The nose cover of a small indoor vehicle hides the chassis and takes knocks. Heights are from the floor; "ahead" is from the vehicle's middle.

- It meets the side covers 295 mm ahead, where the body is 590 mm wide, 30 to 208 mm high.
- It screws to a plate 204 mm high, with M4 threads 307 mm ahead, at 0 and ±110 mm sideways.
- A scanner, 80 mm across, stands 341 mm ahead and 226 mm left. It looks out above 213 mm.
- Casters swing 60 mm around points 320 mm ahead, 228 mm to each side.
- Charging blades, 5 mm high and 80 mm wide, enter at 75 and 103 mm, up to 15 mm off centre. Live strips lie 453 mm ahead.
- A status light shows at 173 mm, 340 mm wide.
- A cabinet overhangs from 255 mm up, to 473 mm ahead; the cover must come off under it.
- 5 to 35 °C; 150 a year.

A shell this large, at 150 a year, suits vacuum forming: one tool and 3 mm walls of ABS, which takes knocks. Two covers are formed at once, underside to underside, and sawn apart, as one alone would also stretch the sheet over its open underside. The sheet must be about 6 mm thick to start with: drawn endwise, the pair's mouth of 590 × 356 mm, 0.21 m², stretches to two shells of about 0.42 m² together, which halves the thickness on average, and the corners come out thinner still. The openings are routed afterwards.

The shell draws off its tool endwise, so sides and lid lean 1.5° toward the nose. The bow has a 468 mm radius and stays under the cabinet's edge. The corners are rounded, and the swinging casters clear the inside by about 3 mm.

Low on the nose a flat lies 457 mm ahead, so the live strips are 4 mm behind its face across their whole width. Two slits of 114 × 7 mm admit the blades with nearly 16 mm of play to each side, and one of 340 × 6 mm shows the light.

The scanner's 83 mm opening runs out through the rear edge at 16° to the vehicle's length, which lets the cover slide off past it: first 48 mm forwards and 14 mm to the left together, then straight forwards. The right caster must stand in line with the vehicle meanwhile, as a wheel turned outward would catch the cover's side. The 5.5 mm holes around M4 screws let the plastic grow with heat.

CAD program (FreeCAD, mm):

```python
"""Front cover."""

import math
import FreeCAD as App
import Part
from FreeCAD import Vector

CLEARANCE = {3: 3.4, 4: 4.5, 5: 5.5, 6: 6.6, 8: 9, 10: 11}
HALF_WIDTH = 295


class SKIRT:
    r, corner, bottom, seam_x = 468, 60, 30, 295
    wall, edge, draft = 3, 8, 1.5
    end_shoulder, side_shoulder = (190, 22), (177, 42)
    nose_x, nose_z = 457, (122, 160)
    screw_in, end_screw_y = 12, (-110, 0, 110)


class LIGHT_SLIT:
    z, length, width = 173, 340, 6


class CONTACT_SLIT:
    length, width = 114, 7


CONTACT_Z = (75, 103)


class SCANNER:
    at, d, notch_angle = (-341, -226), 80, 16


class TUB:
    top = 198


class TOP_PLATE:
    thick = 6


TOP_Z = TUB.top + TOP_PLATE.thick
LID_Z = TOP_Z + SKIRT.wall + 0.6  # the covers' top, at their inner rim

END_COVER_SCREWS = [(-SKIRT.seam_x - SKIRT.screw_in, y) for y in SKIRT.end_screw_y]
DRAFT = math.tan(math.radians(SKIRT.draft))


def polygon(points):
    """The flat face with these corners."""
    return Part.Face(Part.makePolygon(points + points[:1]))


def slot(length, width, placement):
    """A slot's face, length overall, drawn along x and then placed."""
    r = width / 2
    c = length / 2 - r
    edges = [
        Part.LineSegment(Vector(-c, -r, 0), Vector(c, -r, 0)),
        Part.Arc(Vector(c, -r, 0), Vector(c + r, 0, 0), Vector(c, r, 0)),
        Part.LineSegment(Vector(c, r, 0), Vector(-c, r, 0)),
        Part.Arc(Vector(-c, r, 0), Vector(-c - r, 0, 0), Vector(-c, -r, 0)),
    ]
    face = Part.Face(Part.Wire([e.toShape() for e in edges]))
    return face.transformed(placement.toMatrix())


def slid(a, b, inset):
    """The line from a to b, moved by inset to its left."""
    left = Vector(a[1] - b[1], b[0] - a[0], 0).normalize() * inset
    return Vector(a[0], a[1], 0) + left, Vector(b[0], b[1], 0) + left


def crossing(first, second):
    """The point where two lines in the XY plane meet."""
    along, other = first[1] - first[0], second[1] - second[0]
    return first[0] + along * ((second[0] - first[0]).cross(other).z / along.cross(other).z)


def inset_path(points, inset):
    """An open polyline's corners, moved by inset to its left."""
    lines = [slid(a, b, inset) for a, b in zip(points, points[1:])]
    corners = [lines[0][0]] + [crossing(a, b) for a, b in zip(lines, lines[1:])] + [lines[-1][1]]
    return [(p.x, p.y) for p in corners]


def skin_profile(inset, back, z):
    """The cover's plan: a round end, drafted sides and rounded corners between them."""
    s = SKIRT
    r, corner = s.r - inset, s.corner - inset
    up = Vector(0, 0, 1)
    # a corner's arc runs from the side's normal to the line through both centres
    start = math.pi / 2 + math.radians(s.draft)
    reach = -s.seam_x * math.cos(start) + (HALF_WIDTH - inset) * math.sin(start) - corner
    end = start + math.acos(reach / (r - corner))
    x, y = (r - corner) * math.cos(end), (r - corner) * math.sin(end)
    left = Part.ArcOfCircle(Part.Circle(Vector(x, y, z), up, corner), start, end)
    front = Part.ArcOfCircle(Part.Circle(Vector(0, 0, z), up, r), end, 2 * math.pi - end)
    right = Part.ArcOfCircle(Part.Circle(Vector(x, -y, z), up, corner), 2 * math.pi - end, 2 * math.pi - start)
    half = HALF_WIDTH - inset + (back + s.seam_x) * DRAFT
    a, b = Vector(back, -half, z), Vector(back, half, z)
    edges = [Part.LineSegment(a, b), Part.LineSegment(b, left.StartPoint), left, front, right, Part.LineSegment(right.EndPoint, a)]
    return Part.Face(Part.Wire([e.toShape() for e in edges]))


def end_cover_skin(inset, beyond):
    """The front cover's outside, or with its wall as inset the forming tool; it runs on past its trimmed edges by beyond."""
    s, low, high, back = SKIRT, SKIRT.bottom - beyond, LID_Z + 10, -SKIRT.seam_x + beyond
    skin = skin_profile(inset, back, low).extrude(Vector(0, 0, high - low))

    for (z, lean), edge in ((s.end_shoulder, s.r), (s.side_shoulder, HALF_WIDTH)):
        rise = LID_Z - z
        a, b = inset_path([(edge + lean, z - rise), (edge - 2 * lean, z + 2 * rise)], inset)
        if edge == s.r:
            half = polygon([Vector(a[0], 0, a[1]), Vector(a[0], 0, b[1]), Vector(b[0], 0, b[1])])
            skin = skin.cut(half.revolve(Vector(0, 0, 0), Vector(0, 0, 1), 360))
            continue
        for side in (-1, 1):
            run = Vector(1, side * DRAFT, 0) * (2 * s.seam_x)
            wedge = polygon([Vector(-s.seam_x, side * y, h) - run for y, h in (a, (a[0], b[1]), b)])
            skin = skin.cut(wedge.extrude(run * 2))

    # the top falls towards the front
    top = [Vector(x, -HALF_WIDTH, LID_Z - inset + (x + s.seam_x) * DRAFT) for x in (-s.r - 10, 0)]
    top += [Vector(0, -HALF_WIDTH, high + 10), Vector(-s.r - 10, -HALF_WIDTH, high + 10)]
    skin = skin.cut(polygon(top).extrude(Vector(0, 2 * HALF_WIDTH, 0)))

    rim = [e for e in skin.Edges if e.BoundBox.ZMin > s.side_shoulder[0] - s.edge and e.BoundBox.XMin < back - 1]
    skin = skin.makeFillet(s.edge - inset, rim)

    # the flat for the charging dock
    nose = inset_path([(-s.r - 1, s.nose_z[1]), (-s.nose_x, s.nose_z[0]), (-s.nose_x, low - 1)], inset)
    nose += [(-s.r - 10, low - 1), (-s.r - 10, nose[0][1])]
    flat = polygon([Vector(x, -HALF_WIDTH, z) for x, z in nose])
    return skin.cut(flat.extrude(Vector(0, 2 * HALF_WIDTH, 0)))


SCANNER_HOLE = SCANNER.d + 3
slits = True

cover = end_cover_skin(0, 0).cut(end_cover_skin(SKIRT.wall, 5))

# the scanner's hole opens under the cabinet, so that the cover draws off
notch = App.Placement(Vector(SCANNER.at[0], SCANNER.at[1], LID_Z), App.Rotation(Vector(0, 0, 1), SCANNER.notch_angle))
notch = notch * App.Placement(Vector(SCANNER_HOLE / 2, 0, 0), App.Rotation())
cover = cover.cut(slot(2 * SCANNER_HOLE, SCANNER_HOLE, notch).extrude(Vector(0, 0, -30)))

for x, y in END_COVER_SCREWS:
    cover = cover.cut(Part.makeCylinder(CLEARANCE[5] / 2, 10, Vector(x, y, LID_Z - 10)))

if slits:
    upright = App.Rotation(Vector(1, 1, 1), 120)  # x along y, y along z
    openings = [(LIGHT_SLIT, LIGHT_SLIT.z)] + [(CONTACT_SLIT, z) for z in CONTACT_Z]
    for slit, z in openings:
        face = slot(slit.length, slit.width, App.Placement(Vector(-SKIRT.r - 1, 0, z), upright))
        cover = cover.cut(face.extrude(Vector(50, 0, 0)))

result = cover
Part.show(result)
```
